Two blue fins give a toy vehicle its raised back; one design serves both sides. Each sits on a white ABS shell. Lengths are in mm from the fin's screw, along the shell.

- The shell's face is a cylinder of 380 radius curving lengthwise, highest at -8.
- Fixings in the shell: a pilot for a 2.3 x 8 screw at 0, with a boss below, and a 3.1 hole through the 1.8 wall at +20.
- Free width each side of the centre line: 13 at the low end, 9.5 at the upper.
- The shell ends at -30; another screw's mouth begins at +49.
- Headroom: 9 above the shell.
- A child will grip it and pull with up to 70 N. No sharp edges or loose small parts.

Volume: 120,000 a year.

One screw can carry the pull, and a peg at the other hole stops the fin turning. The screw's head sits 1.9 mm above the shell, which leaves about 6 mm of the screw in the boss, 4.3 of it full thread behind the point. A pull of 70 N at the upper end pries on the low end, so the screw sees 70 x 65/29 = 157 N and its thread 157/(π x 2.3 x 4.3) = 5.1 MPa.

Held by the screw alone, the fin itself fails under that pull. Just above the screw's boss it bends with 70 x 32 = 2240 N mm, and its hollow section has a modulus of only 22 mm³: that makes some 100 MPa, and ABS yields at about 40. The end that breaks off is a small part. So I also solvent-cement the fin's whole rim to the shell, at least 1.4 mm wide all round, and the screw presses it down till the cement has set. The last 10 mm at the upper end then give 1.4 x (17 + 2 x 10) = 52 mm², and 70/52 = 1.3 MPa, which ABS cemented to ABS bears several times over. The first fins are to be pulled there with 70 N.

The fin is a strip some 65 mm long that tapers toward its upper end. It stands 5.5 mm high, and 7 at a thicker block at the low end. The counterbore sinks the screw's head below the top.

I mould it in blue ABS, so wear shows no other colour. It is hollow, with walls of 1.4 mm and bosses only at the screw and the peg, because a solid strip would sink on its visible face. A solid 4.4 mm boss for the peg would leave a sink mark above it, so the boss is as slim as the 3 mm peg, 3.2 at its top with the draft, and both have a 1.6 mm core, from the peg's tip to 1.5 mm under the top. That leaves a ring of (3.2 - 1.6)/2 = 0.8 mm, little more than half as thick as the wall above it. Its underside has the shell's own 380 mm curve and closes without a gap. It is symmetrical about its centre line, so one tool serves left and right.

The part in build123d (millimetres):

```python
"""Fin. Y runs up along the shell, with the screw at Y 160. Z points out of the shell, from the seam at its open side; its face is highest at Z 11.5."""

import math
from build123d import *

DRAFT = math.tan(math.radians(1))
BOSS_DRAFT = math.tan(math.radians(0.6))
LEAD_IN = 0.3
FAR = 60  # past any skin
CLEAR_D = 2.6
WELL_D = 5
WELL_BOSS_D = 7.6
PEG_D = 3
PEG_CORE_D, PEG_CORE_TOP = 1.6, 14.5  # keeps the peg and its boss from sinking the face above
WING_CROWN = (152, 11.5, 380)
FIN = [(12, 131), (11.5, 165, 60), (9.3, 196, 1)]
FIN_H = 5.5
FIN_END_Z = 142.5
FIN_SCREW_Z = 160


def polygon(points):
    """An anticlockwise outline from corners (x, y) or (x, y, radius), to be drawn at a height z with each edge set in by its inset."""
    def drawn(insets, z):
        count = len(points)
        insets = insets * count if len(insets) == 1 else insets
        ways = [(Vector(*points[(k + 1) % count][:2]) - Vector(*points[k][:2])).normalized() for k in range(count)]
        corners, radii, turns = [], [], []
        for k, point in enumerate(points):
            before, after = ways[k - 1], ways[k]
            sine = before.cross(after).Z
            corners.append(Vector(point[0], point[1], z) + (after * insets[k - 1] - before * insets[k]) / sine)
            radius = point[2] if len(point) > 2 else 0
            radii.append(radius and max(radius - math.copysign(1, sine) * min(insets[k - 1], insets[k]), radius / 8))
            turns.append(math.atan2(abs(sine), before.dot(after)) / 2)
        legs = [radius * math.tan(turn) for radius, turn in zip(radii, turns)]
        room = [0.96 * (corners[k] - corners[k - 1]).length / (legs[k] + legs[k - 1] + 1e-9) for k in range(count)]
        legs = [leg * min(1, room[k], room[(k + 1) % count]) for k, leg in enumerate(legs)]
        edges = []
        for k, corner in enumerate(corners):
            start, end = corner - ways[k - 1] * legs[k], corner + ways[k] * legs[k]
            if legs[k]:
                edges.append(Edge.make_tangent_arc(start, ways[k - 1], end))
            edges.append(Edge.make_line(end, corners[(k + 1) % count] - ways[k] * legs[(k + 1) % count]))
        return Wire(edges)
    return drawn


def oblong(x0, x1, y0, y1, radius=0):
    return polygon([(x0, y0, radius), (x1, y0, radius), (x1, y1, radius), (x0, y1, radius)])


def both_sides(right):
    """A whole outline from its right half, which is listed from the bottom up."""
    return right + [(-x, *rest) for x, *rest in reversed(right) if x]


def slab(outline, levels, wall=0.0, draft=DRAFT):
    """A drafted body through levels (z, inset or an inset for each edge); a number alone is its height. With a wall: the room inside, open at the seam."""
    levels = [(0, 0), (levels, 0)] if isinstance(levels, (int, float)) else levels
    base, top = levels[0][0], levels[-1][0]
    count = max(len(inset) if isinstance(inset, (list, tuple)) else 1 for _, inset in levels)
    rows = [(z, [v + draft * abs(z - base) for v in (inset if isinstance(inset, (list, tuple)) else [inset] * count)]) for z, inset in levels]
    if wall:
        facets = [[(a[0], a[1][k], (b[1][k] - a[1][k]) / (b[0] - a[0])) for a, b in zip(rows, rows[1:])] for k in range(count)]
        heights = [base - 1] + [z - wall * (z - base) / (top - base) for z, _ in rows[1:]]
        rows = [(z, [max(v + slope * (z - z0) + wall * math.hypot(1, slope) for z0, v, slope in edge) for edge in facets]) for z in heights]
    return Solid.make_loft([outline(insets, z) for z, insets in rows], ruled=True)


def spun(profile, at=(0, 0), wall=0.0):
    """A round body from its profile (radius, z[, corner radius]), listed from the seam to the top. With a wall: the room inside."""
    section = polygon([(0, profile[0][1]), *profile, (0, profile[-1][1])])([-1 if wall > 0 else 0] + [wall] * len(profile) + [0], 0)
    return Pos(*at) * Solid.revolve(Face(Plane.XZ * section), 360, Axis.Z)


def taper(at, d, narrow, wide):
    """A drafted boss or hole: d across at the height narrow, and growing toward wide."""
    return Solid.make_cone(d / 2, d / 2 + BOSS_DRAFT * abs(wide - narrow), abs(wide - narrow), Plane((*at[:2], narrow), x_dir=(0.8, 0.6, 0), z_dir=(0, 0, wide - narrow)))


def rod(at, d, z0, z1):
    return Solid.make_cylinder(d / 2, abs(z1 - z0), Plane((*at[:2], min(z0, z1)), x_dir=(0.8, 0.6, 0)))


def nosed(at, d, root, tip):
    """A peg or stud with a lead-in at its tip."""
    length = abs(tip - root)
    return Plane((*at[:2], root), z_dir=(0, 0, tip - root)) * spun([(d / 2, 0), (d / 2, length - LEAD_IN), (d / 2 - LEAD_IN, length)])


def hollow(rooms, ribs=()):
    """What is taken out of a shell: its rooms and notches, less the ribs and bosses that stand in them."""
    room = Part() + list(rooms)
    return room - list(ribs) if ribs else room


def crown(shape, less=0.0):
    """A large cylinder across the back, whose top is the shell's face."""
    z, height, radius = shape
    return Plane.YZ * Solid.make_cylinder(radius - less, 2 * FAR, Plane((z, height - radius, -FAR)))


FIN_SEAT = WING_CROWN[1] + 1.8


def fin_skin(wall=0.0):
    strip = slab(polygon(both_sides(FIN)), [(0, 0), (8, 0), (20, [7, 7, 6, 7, 7, 2])], wall) & crown(WING_CROWN, wall - FIN_H)
    end = slab(oblong(-FIN[0][0] - 0.8, FIN[0][0] + 0.8, FIN[0][1] - 0.4, FIN_END_Z), [(0, 0), (12, 0), (20, [4, 5, 0, 5])], wall) & crown(WING_CROWN, wall - FIN_H - 1.5)
    return [strip, end]


with BuildPart() as fin:
    add(fin_skin())
    add(hollow(fin_skin(1.4), [taper((0, FIN_SCREW_Z), WELL_BOSS_D, 5, FAR), taper((0, FIN_SCREW_Z + 20), PEG_D, 5, FAR)]), mode=Mode.SUBTRACT)
    add(crown(WING_CROWN), mode=Mode.SUBTRACT)  # leaves the rim that is solvent-cemented to the shell
    add(nosed((0, FIN_SCREW_Z + 20), PEG_D, WING_CROWN[1], WING_CROWN[1] - 3.5))
    add([rod((0, FIN_SCREW_Z), CLEAR_D, 5, FAR), taper((0, FIN_SCREW_Z), WELL_D, FIN_SEAT, FAR)], mode=Mode.SUBTRACT)
    add(taper((0, FIN_SCREW_Z + 20), PEG_CORE_D, PEG_CORE_TOP, 5), mode=Mode.SUBTRACT)

result = fin.part
```
